This part closes the open end of a robot's spring balancer and takes the full push of its springs, up to 28 kN, repeated at every stroke. The can's end face is a ring from 244 to 294 mm across. Inside, the outer spring (184 to 232 mm) bears straight on the part, and so does the 180 mm flange of a rod guide, whose 70.03 mm shank, 30 mm long, has to be held centred on the can within 1 mm. The hall is dusty, and 3,000 are needed a year.

All the load goes straight through a plate, so a plain disc in cast iron does the job. It is sand-cast to the can's 294 mm outline with draft and a rounded outer edge, then faced, bored and drilled.

Thickness is 30 mm, the length of the guide's shank. Taken across a diameter, 28 kN between the springs and the screw circle bends it with about 0.42 kN m, or some 15 MPa.

Eight M10 screws on a 266 mm circle sit about midway across the can's end ring. Each carries 28 / 8 = 3.5 kN from the springs. Their heads are sunk 11 mm, just below the outside. Their holes leave 0.5 mm of play all round, so they also centre the cover closely enough.

On a bare cover, nothing would warn whoever undoes these screws. They hold by 21 mm of thread, but in the fitted balancer the springs are squeezed by at least 33 mm. With the robot's arm upright, the eye on the rod's end is only 8 mm outside and would catch the guide. With the arm leaning by 75 degrees, the springs are squeezed by 217 mm. At 120 N/mm, the cover would then fly off with (217 - 21) x 120 N = 23.5 kN behind it. So the outside has raised cast letters, 8 mm high and 1 mm proud: "SPRINGS UNDER LOAD" above the bore and "OPEN ONLY IN A PRESS" below it.

The 70 mm bore is cored and then finished, and holds the guide with 0.03 mm of interference. The springs press the guide's flange against the inner face, so the press fit only centres it. The guide goes in from the inside, where a sharp edge would scrape its shank. So the bore has a 1 mm chamfer there, which also clears the corner under the guide's flange.

The part in CadQuery (millimetres):

```python
"""Balancer cover."""

import math
import cadquery as cq

STOCK, DRAFT, LEAD_IN = 4, 1.5, 1
CLEARANCE, COUNTERBORE = 11, 18  # M10
COLLAR_D = 294
CAN_COVER, GUIDE_SEAT = 30, 70
WARNING = {62: "SPRINGS UNDER LOAD", -62: "OPEN ONLY IN A PRESS"}  # by the height of each line above the middle
LETTER_HEIGHT, LETTER_WIDTH, LETTER_PITCH, LETTER_STROKE, LETTER_RISE = 8, 5.4, 7.4, 1.4, 1
# Each letter's strokes run through the keys of a number pad, with 7 8 9 at the top
STROKES = dict(A="1793 46", D="178621", E="9713 45", G="971365", I="82", L="713", N="1739", O="17931",
               P="17964", R="179643", S="974631", U="7139", Y="759 52")


def lettered(y, text):
    """A line of raised letters on the outside, as the bars of their strokes; the pattern gives them their draft."""
    bars, half = [], LETTER_STROKE / 2
    for k, letter in enumerate(text):
        x = LETTER_PITCH * (k - (len(text) - 1) / 2)
        for stroke in STROKES.get(letter, "").split():
            keys = [divmod(int(key) - 1, 3) for key in stroke]
            points = [cq.Vector(x + (column - 1) * (LETTER_WIDTH / 2 - half), y + (row - 1) * (LETTER_HEIGHT / 2 - half), CAN_COVER)
                      for row, column in keys]
            for a, b in zip(points, points[1:]):
                run = b - a
                reach = run.Length / 2 + (0 if run.x * run.y else half)  # level and upright bars fill the corners
                plane = cq.Plane((a + b) * 0.5, run, (0, 0, 1))
                bars.append(cq.Workplane(plane).box(2 * reach, LETTER_STROKE, 2 * LETTER_RISE).val())
    return bars


# The draft starts at the rough face, STOCK below the finished one
cover = (
    cq.Workplane("XY")
    .circle(COLLAR_D / 2 - STOCK * math.tan(math.radians(DRAFT)))
    .extrude(CAN_COVER, taper=DRAFT)
    .faces(">Z").edges().fillet(6)
)

# rod guide seat
cover = (
    cover.faces("<Z").workplane(origin=(0, 0, 0)).hole(GUIDE_SEAT)
    .faces("<Z").edges(cq.selectors.RadiusNthSelector(0)).chamfer(LEAD_IN)  # the guide goes in from this side
)

letters = [bar for y, text in WARNING.items() for bar in lettered(y, text)]
cover = cover.union(cq.Workplane("XY").newObject(letters))

# screw holes
cover = (
    cover.copyWorkplane(cq.Workplane("XY", origin=(0, 0, CAN_COVER)))
    .polarArray(266 / 2, 22.5, 360, 8)
    .cboreHole(CLEARANCE, COUNTERBORE, 11)
)

result = cover
```
